On each side of a reception robot a bracket holds the shoulder's bearings and motor and helps to carry the neck; one design should fit both sides, 2,000 a year, for indoor use. From the shoulder axis and the bracket's inner face, it stands on a deck 77 mm below, with M4 screws 29 mm to the front and rear and 16 mm inward, and the neck's plate bolts on outside, 40 mm above, ±26 mm. A bearing housing centres on the axis with a 28 mm pilot and three M3 on a 35 mm circle; the gearmotor has a 12 mm boss 40 mm from the axis and M3 on a 31 mm circle centred 47 mm from it. A 6 mm pin on the arm, 29 mm outward and reaching 46 mm from the axis, must stop after half a turn against 15 N m; a lean on the head lifts the rear foot with 180 N.

I cut the bearing seat and the motor's holes in one flat face, so the gears' 40 mm spacing comes from the laser and not from a bend. The piece is 2 mm S355, bent into a channel 88 mm wide. The motor hangs straight below the axis, which makes the piece symmetrical: the same part fits left and right.

The channel's flanges are 12 mm deep. Below the axis each grows to 31.5 mm and ends in a step on which the arm's pin lands, one in front and one behind. At 43 mm from the axis, 15 N m presses with 350 N. The widened flange slopes back over some 60 mm of height, so that force bends it in its own plane, where it is stiff.

The two feet, 22 mm wide, fold inward. They are the weakest place. A lean on the head gives 180 N × 16 mm / 14.7 mm³ = 196 MPa at the bend. The arm's stop asks more: if the neck's plate takes no share, 15 N m over the 58 mm between the feet's screws lifts one foot with 259 N, and 259 N × 16 mm / 14.7 mm³ = 282 MPa, against a yield strength of 355. Clinch-nut holes at the top take the neck's screws.

The model, in build123d:

```python
"""Cheek."""

import math
from functools import cache
from build123d import *

SHEET = 2
CLEAR_M3 = 3.4
CLEAR_M4 = 4.5
CLINCH_HOLE = 5.4
DECK_Z = 527
DECK_TOP = DECK_Z + SHEET
MODULE = 1
PINION_TEETH = 20
GEAR_TEETH = 60
CENTRES = MODULE * (PINION_TEETH + GEAR_TEETH) / 2
MOTOR_OFF = 7
MOTOR_PCD = 31
MOTOR_BOSS = 12
HOUSING_PILOT = 28
HOUSING_PCD = 35
SHOULDER_Z = 606
CHEEK_W = 88
CHEEK_FOOT = (16, 29)
CHEEK_TOP_SCREWS = (26, 40)
CHEEK_FLANGE, CHEEK_STOP = 12, (31.5, -4.5)  # depth of the side flanges; depth and height of the step that stops the arm
NECK_DECK_Z = 660
Y = Vector(0, 1, 0)
Z = Vector(0, 0, 1)


def polar(radius, degrees):
    return radius * math.cos(math.radians(degrees)), radius * math.sin(math.radians(degrees))


def circle_of(diameter, angles):
    return [polar(diameter / 2, a) for a in angles]


def pair(x, *rest):
    return [(-x, *rest), (x, *rest)]


def cone(at, way, d, length, draft=0.0):
    """A pin that starts at a point with diameter d and widens by its draft along way."""
    plane = Plane(at, z_dir=way)
    return Solid.make_cone(d / 2, d / 2 + length * math.tan(math.radians(draft)), length, plane) if draft else Solid.make_cylinder(d / 2, length, plane)


def folded(plane, corners, width, t=SHEET):
    """A strip of sheet, centred on the plane, whose middle line runs through the corners; inside radius t."""
    points, sides = [Vector(c) for c in corners], []
    ways = [(b - a).normalized() for a, b in zip(points, points[1:])]
    with BuildPart() as strip:
        with BuildSketch(plane):
            with BuildLine():
                for side in (t / 2, -t / 2):
                    at = start = points[0] + Z.cross(ways[0]) * side
                    for corner, come, go in zip(points[1:], ways, ways[1:]):
                        back = 1.5 * t * math.tan(math.radians(come.get_angle(go)) / 2)
                        into, out = corner - come * back + Z.cross(come) * side, corner + go * back + Z.cross(go) * side
                        Line(at, into)
                        TangentArc(into, out, tangent=come)
                        at = out
                    end = points[-1] + Z.cross(ways[-1]) * side
                    Line(at, end)
                    sides.append((start, end))
                for ends in zip(*sides):
                    Line(*ends)
            make_face()
        extrude(amount=width / 2, both=True)
    return strip.part


MOTOR_HOLES = [(x, y - CENTRES - MOTOR_OFF) for x, y in circle_of(MOTOR_PCD, (30, 150, 210, 330))]  # about the gear's axis; the motor lies toward -y
HOUSING_HOLES = circle_of(HOUSING_PCD, (90, 210, 330))


def drive_holes():
    """What a wall needs for a joint's gearmotor, about the gear's axis."""
    with BuildSketch() as holes:
        with Locations((0, -CENTRES)):
            Circle(MOTOR_BOSS / 2 + 0.15)
        with Locations(*MOTOR_HOLES):
            Circle(CLEAR_M3 / 2)
    return holes.sketch


@cache
def make_cheek():
    """A channel about the shoulder axis: y up, z outward from its inner face. The hub's pin lands on the step in each flange."""
    m, foot, top, side = SHEET / 2, DECK_TOP - SHOULDER_Z, NECK_DECK_Z - SHOULDER_Z - 4, (CHEEK_W - SHEET) / 2
    (deep, stop), low = CHEEK_STOP, foot + 12
    with BuildPart() as cheek:
        add(folded(Plane.ZX, [(deep, -side), (m, -side), (m, side), (deep, side)], -2 * foot))
        with BuildSketch(Plane.ZY) as flange:
            Polygon((-5, low), (CHEEK_FLANGE, low), (deep, stop - 4), (deep, stop), (CHEEK_FLANGE, stop), (CHEEK_FLANGE, top), (-5, top), align=None)
            fillet(flange.vertices().filter_by(lambda v: v.X == CHEEK_FLANGE and v.Y > low), 3)
        extrude(amount=CHEEK_W, both=True, mode=Mode.INTERSECT)
        with BuildSketch():
            with Locations((0, foot + 5)):
                Rectangle(CHEEK_W - 4 * SHEET, 10, align=(Align.CENTER, Align.MIN))
        extrude(amount=SHEET)
        with BuildSketch():
            Circle(HOUSING_PILOT / 2 + 0.1)
            add(drive_holes())
            with Locations(*HOUSING_HOLES):
                Circle(CLEAR_M3 / 2)
            with Locations(*pair(*CHEEK_TOP_SCREWS)):
                Circle(CLINCH_HOLE / 2)
        extrude(amount=SHEET, mode=Mode.SUBTRACT)
        for x, in pair(CHEEK_FOOT[1]):
            add(folded(Plane.YZ.offset(x), [(foot + 8, m), (foot + m, m), (foot + m, -CHEEK_FOOT[0] - 8)], 22))
            add(cone((x, foot, -CHEEK_FOOT[0]), Y, CLEAR_M4, SHEET), mode=Mode.SUBTRACT)
    return cheek.part


result = make_cheek()
```
